The steered drive wheel of a small driverless vehicle turns about a vertical 25 mm pin, and this part holds the pin's two sealed bearings (25 x 47 x 12 mm) in a 10 mm plate with a 58 mm bore. Taking the plate's underside as z = 0, the bearings' outer faces lie at z = -26 and z = +10, a gear turns just above the plate, and a 42 mm motor hangs 82.5 mm from the axis. The tyre touches the floor at z = -149 and brings up to 300 N upward and 280 N along the floor; 50 are needed a year, for dry indoor use.

The floor force acts 129 mm below the lower bearing's middle, and the bearings are 24 mm apart. The upper one therefore sees 280 x 129 / 24 = 1.5 kN and the lower one 1.8 kN. Both seats must line up, so they belong in one turned piece of 6061.

It is 36 mm long. Each end has a 12 mm deep seat, bored 0.02 mm under the bearing's 47 mm, and a 42 mm bore between them leaves a 2.5 mm shoulder for each outer ring.

The outside is 57.96 mm, a sliding fit in the plate. An 84 mm flange, 8 mm thick, bears on the plate's underside. The wheel's upward load presses it there, so the four M5 screws from above carry only the drive's weight and the tilting. They sit on a 71 mm circle, and the flange stays 19.5 mm clear of the motor.

CAD program (build123d, mm):

```python
"""Steering housing. z = 0 is its lower end, 26 below the plate's underside."""

from math import cos, radians, sin
from build123d import *

LEAD_IN = 0.5
SLIP = 0.04  # play of a pilot
SNUG = 0.02  # a bearing seat or dowel hole under its nominal size
BEARINGS = {"6001": (12, 28, 8, 17.1), "6201": (12, 32, 10, 18.4), "6005": (25, 47, 12, 32), "3202": (15, 35, 16, 22)}  # bore, outside, width, inner ring


def grid(xs, ys):
    return [(x, y) for x in xs for y in ys]


def ring(d, count, start=0, at=(0, 0)):
    angles = [radians(start + k * 360 / count) for k in range(count)]
    return [(at[0] + d / 2 * cos(a), at[1] + d / 2 * sin(a)) for a in angles]


TRAY_TOP = 149
BRIDGE_T = 10
BRIDGE_TOP = TRAY_TOP + BRIDGE_T
HOUSING_Z, HOUSING_D, HOUSING_FLANGE, HOUSING_FLANGE_T, HOUSING_SCREWS = 123, 58, 84, 8, ring(71, 4, 45)
WAYS = {"+x": (1, 0, 0), "-x": (-1, 0, 0), "+y": (0, 1, 0), "-y": (0, -1, 0), "+z": (0, 0, 1), "-z": (0, 0, -1)}
HANGING = (Align.CENTER, Align.CENTER, Align.MAX)
CUT = Mode.SUBTRACT


def seats(way, level, points=((0, 0),)):
    """Places on a face that looks along way; the points give the two other coordinates."""
    k = "xyz".index(way[1])
    return [Plane((*p[:k], level, *p[k:]), x_dir=(0, 1, 0) if k == 0 else (1, 0, 0), z_dir=WAYS[way]).location for p in points]


def barrel(d, z0, z1, mode=Mode.ADD):
    with Locations((0, 0, (z0 + z1) / 2)):
        Cylinder(d / 2, abs(z1 - z0), mode=mode)


def bore(d, z0, z1):
    barrel(d, z0, z1, CUT)


def drill(places, d, depth):
    with Locations(*places):
        Cylinder(d / 2, depth, align=HANGING, mode=CUT)


def bearing_seat(name):
    return BEARINGS[name][1] - SNUG, BEARINGS[name][2]


def lead_in(piece, *circles, size=LEAD_IN):
    """Chamfers the circles (diameter, height)."""
    edges = [e for e in piece.edges().filter_by(GeomType.CIRCLE) if any(abs(2 * e.radius - d) < 1e-3 and abs(e.arc_center.Z - z) < 1e-3 for d, z in circles)]
    chamfer(edges, size)


seat, width = bearing_seat("6005")
top, shoulder = BRIDGE_TOP - HOUSING_Z, TRAY_TOP - HOUSING_Z
with BuildPart() as housing:
    barrel(HOUSING_D - SLIP, 0, top)
    barrel(HOUSING_FLANGE, shoulder - HOUSING_FLANGE_T, shoulder)
    bore(round(seat) - 5, 0, top)
    bore(seat, 0, width)
    bore(seat, top - width, top)
    lead_in(housing, *grid((seat, HOUSING_D - SLIP), (0, top)))
    drill(seats("+z", shoulder, HOUSING_SCREWS), 5, HOUSING_FLANGE_T)

result = housing.part
```
